Standing between the floor and the seat of a storage bench, 192 mm apart, this upright closes the left end and carries one drawer slide. Measured forward from the back panel and up from the floor, on its inner face, it meets 25 mm round connector housings, 12 mm deep, centred 31 and 351 mm forward and 10 mm from the floor and the seat; slide screws (3.5 mm, 12 mm into the panel) at 85.5, 213.5 and 341.5 mm forward, 83 mm up; back nails of 2 mm, entering its rear edge at 36, 76, 116 and 156 mm up; and a 25 mm square steel tube with 2 mm corner radii under the seat, centred 302.5 mm forward, whose end reaches 8 mm past the inner face. Up to 1,100 N comes down on it, as much as 800 N of that through the tube; floor and seat reach 395 mm forward and 17.5 mm outward of the inner face, and 10,000 are needed yearly for dry rooms.

I make the panel from 15 mm MDF, 392.5 × 192 mm, sawn, bored, routed and painted. It stays 2.5 mm inside the floor and seat at the front and at the end.

The connector pockets are 25 mm wide and 12 mm deep, leaving 3 mm of skin. Centred 10 mm from the edge, they break through it, so the connectors can reach the neighbouring panels.

The tube sits in a pocket 26 mm wide, 25 mm down from the upper edge and 9 mm deep. That leaves 6 mm outside, so the tube's end is hidden. The pocket's 2.5 mm corners clear the tube's, and it rests on its flat: 800 N / (21 × 8 mm) = 4.8 MPa. Between this pocket and the front connector 23 mm of full board remains to resist the connector's press fit.

Slide pilots are 2.5 mm and nail pilots 1.6 mm, all 12.5 mm deep.

CAD program (FreeCAD, mm):

```python
"""Left side.

The origin is on the inner face, 197.5 mm forward of the back panel and 96 mm above the floor.
x runs toward the back, y up, and z out of the inner face into the bench.
"""

import FreeCAD as App
import Part
from FreeCAD import Vector

ENDS = (-1, 1)
DEPTH = 395
BASE_H = 125
BAY_H = 192
PANEL = 15
OVERHANG = 2.5  # of top and bottom, at the ends and the front
FLOOR_Z = BASE_H + PANEL
REAR_Y = DEPTH / 2
CASE_Z = FLOOR_Z + BAY_H / 2
PEG_YS = (-153.5, 166.5)
POCKET_D, POCKET_L, POCKET_IN = 25, 12, 10  # connector housing: diameter, depth, centre from the edge
NAIL_PILOT_D = 1.6
NAIL_PILOT_L = 12.5
NAIL_PITCH_Z = 40
NAIL_UPS = [(n - 1.5) * NAIL_PITCH_Z for n in range(4)]
STIFFENER = 25
STIFFENER_IN = 8
STIFFENER_Y = -105  # leaves over 20 of full board behind the front connector's press fit
NOTCH_W, NOTCH_R, NOTCH_L = STIFFENER + 1, 2.5, STIFFENER_IN + 1
SLIDE_HOLE_YS = (-144, -16, 112)
SLIDE_PILOT_D, SLIDE_PILOT_L = 2.5, 12.5
BOX_H = 150
BOX_LIFT = 8
SLIDE_Z = FLOOR_Z + BOX_LIFT + BOX_H / 2  # the slide's centre line, above the ground
FRONT_UP = CASE_Z - SLIDE_Z


def pockets(hand):
    cutters = []
    for y in PEG_YS:
        for j in ENDS:
            base = Vector(hand * y, j * (BAY_H / 2 - POCKET_IN), -POCKET_L)
            pocket = Part.makeCylinder(POCKET_D / 2, POCKET_L, base)
            # turn the cylinder's seam out past the panel's edge
            cutters.append(pocket.rotated(base, Vector(0, 0, 1), 90 * j))
    return cutters


def slide_pilots(hand):
    return [
        Part.makeCylinder(SLIDE_PILOT_D / 2, SLIDE_PILOT_L, Vector(hand * y, -FRONT_UP, -SLIDE_PILOT_L))
        for y in SLIDE_HOLE_YS
    ]


def notch(hand):
    """The stiffener's seat, open at the panel's upper edge."""
    seat = Part.makeBox(
        NOTCH_W,
        2 * STIFFENER,
        NOTCH_L,
        Vector(hand * STIFFENER_Y - NOTCH_W / 2, BAY_H / 2 - STIFFENER, -NOTCH_L),
    )
    upright = [e for e in seat.Edges if abs(e.tangentAt(e.FirstParameter).z) > 0.5]
    return seat.makeFillet(NOTCH_R, upright)


def nail_pilots(hand):
    return [
        Part.makeCylinder(
            NAIL_PILOT_D / 2, NAIL_PILOT_L, Vector(hand * REAR_Y, up, -PANEL / 2), Vector(-hand, 0, 0)
        )
        for up in NAIL_UPS
    ]


hand = 1

panel = Part.makeBox(
    DEPTH - OVERHANG,
    BAY_H,
    PANEL,
    Vector(hand * OVERHANG / 2 - (DEPTH - OVERHANG) / 2, -BAY_H / 2, -PANEL),
)
panel = panel.cut(pockets(hand) + slide_pilots(hand) + [notch(hand)] + nail_pilots(hand))

result = panel
Part.show(result)
```
